At the nose of an inspection drone, a camera has to be held square and kept from shifting when the craft bumps a wall. We make 300 a year and have no tooling money for this piece.

Datum: the deck's top face, the centreline, and the line of the side screws.
- Deck: two 2 mm holes at x = ±8.2, 1 mm behind the datum line. The deck is 1 mm thick and ends 6.4 mm ahead of the line.
- Frame side plates: inner faces at x = ±12, 1 mm thick. One 2 x 6 mm tapping screw comes through each, on the datum line, 6.5 mm up.
- Upper plate: underside 15 mm up.
- Camera: holder 11 x 11 x 6 mm, with a sensor board 13 wide and 12 high behind it, bonded in from the rear. The lens has an M8 thread, centred 6.5 mm up, and screws in from the front.
- The camera's lead leaves through the deck, 12 mm behind the line.

With no tool to pay for and hollows facing two ways, I print it from PA12 powder.

The housing is a small hood, 19 mm wide, 10 mm deep and 14.6 mm high, which leaves 0.4 mm under the upper plate. It is open behind, for the camera and its lead, and open below, where the deck closes it. The cavity is 13.6 mm wide: the sensor board plus 0.3 mm a side. Front and roof are 1.2 mm thick, and an 8.3 mm hole in front passes the lens thread.

Two 1.8 mm pegs drop into the deck and set position and heading. They stand under side walls 2.7 mm thick. Round bosses, 4.6 mm across, reach out to both side plates, so the screws pull against solid contact and do not bend the frame inward. Their 1.6 mm holes give each screw 6 - 1 = 5 mm of nylon to bite in.

The model, in CadQuery:

```python
"""Camera housing. Open behind and below, where the deck closes it.

The origin is the whole craft's, with the nose toward -y: the deck's top face is at z = 36.5 and the line of the side screws at y = -73.
"""

import cadquery as cq

ON_END = (True, True, False)
THIN = 1
LOWER_Z = 35.5
DECK_Z = LOWER_Z + THIN
POST_H = 15
BAY = 12  # from the middle to the inside of a side plate
M2_CORE = 1.6
LENS_Z = 43
LENS_THREAD = 8
CAMERA_W, CAMERA_Y, CAMERA_L, CAMERA_SCREW_Y = 19, -79, 10, -73
SENSOR_W, CAMERA_PEG, PEG_D = 13, (8.2, -72), 1.8  # two pegs locate the housing on the deck
WALL, PRINT_PLAY, BOSS_D = 1.2, 0.3, 4.6
PEGS = [(side * CAMERA_PEG[0], CAMERA_PEG[1]) for side in (1, -1)]

height = POST_H - 0.4
housing = (
    cq.Workplane("XY", origin=(0, CAMERA_Y + CAMERA_L / 2, DECK_Z))
    .box(CAMERA_W, CAMERA_L, height, centered=ON_END)
    .edges("|Z and <Y")
    .fillet(1.5)
)

side_screws = cq.Workplane("YZ", origin=(0, CAMERA_SCREW_Y, LENS_Z))
bosses = side_screws.circle(BOSS_D / 2).extrude(BAY, both=True)
screw_holes = side_screws.circle(M2_CORE / 2).extrude(BAY, both=True)
sensor = cq.Workplane("XY", origin=(0, CAMERA_Y + CAMERA_L / 2 + WALL, DECK_Z)).box(
    SENSOR_W + 2 * PRINT_PLAY, CAMERA_L, height - WALL, centered=ON_END
)
lens = (
    cq.Workplane("XZ", origin=(0, CAMERA_Y, LENS_Z))
    .circle((LENS_THREAD + PRINT_PLAY) / 2)
    .extrude(-WALL)
)
pegs = (
    cq.Workplane("XY", origin=(0, 0, LOWER_Z))
    .pushPoints(PEGS)
    .circle(PEG_D / 2)
    .extrude(THIN)
)

housing = (
    housing.union(bosses)
    .cut(sensor)
    .cut(screw_holes)
    .cut(lens)
    .union(pegs)
    .faces("<Z")
    .edges()
    .chamfer(0.3)
)

result = housing
```
